Needed: 600 rods a year for the lift cylinders of a pallet stacker. The rod pushes the moving mast up by 1,250 mm. The mast comes down by its own weight, so the rod is never pulled.

Heights are from the cylinder's seat, mast down:
- The piston's top face is at 135, with an M16 stud 24 mm long standing up from it.
- The end piece that carries the mast has its lower face at 1,462, with an equal stud pointing down.
- The cylinder's bore is 40 mm.
- A wiper and a guide band at the cylinder's top run on the rod.
- The cylinder is held sideways at height 1,313, with 3 mm of play each way fore and aft. The mast holds the rod's top, which bears at 1,468 and rises with the stroke.

The thrust reaches 18.9 kN at the relief valve. Warehouse dust settles on the rod when it is out.

Buckling sets the diameter. At full stroke 1,405 mm lie between the side support and the mast. Taken as pinned at both ends, a 32 mm rod buckles at 54 kN, nearly three times the thrust. A 25 mm rod would buckle at 20 kN, with almost nothing in hand. Fore and aft, the rod can first bow by some 3 mm, until the support's play is used up. That bends it with about 57 N m, or 18 MPa, which it bears easily.

The rod is ground, hardened shaft steel with a hard-chrome surface, which keeps the wiper's lip and the dust from scoring it. It is sawn a little over length, and its ends are faced square to 1,327 mm, since they carry the thrust. It has no shoulders, so no long turning is needed.

Each end has an M16 thread in a hole 34 deep, which takes the 24 mm studs with room to spare. The thrust passes through the flat end faces: 18.9 kN over the 603 mm² around the hole is 31 MPa. The threads only keep the pieces together.

The model, in CadQuery:

```python
"""Piston rod. Cut from hard-chromed bar.

z = 0 is the rod's lower face, 135 above the cylinder's seat.
SEAT_Z, ROD_Z and TOP_PLATE_Z count from the floor.
"""

import cadquery as cq

TOP_PLATE_Z = 1790
ROD_D = 32
BASE_H = 50
BASE_SPIGOT = 5
PISTON_Z = BASE_H + BASE_SPIGOT
PISTON_H = 80
ROD_COLLAR = 6
ROD_TAP = 34
SEAT_Z = 322
ROD_Z = SEAT_Z + PISTON_Z + PISTON_H

length = TOP_PLATE_Z - ROD_COLLAR - ROD_Z

result = (
    cq.Workplane("XY")
    .circle(ROD_D / 2)
    .extrude(length)
    .faces(">Z")
    .workplane()
    .hole(16, ROD_TAP)
    .faces("<Z")
    .workplane()
    .hole(16, ROD_TAP)
)
```
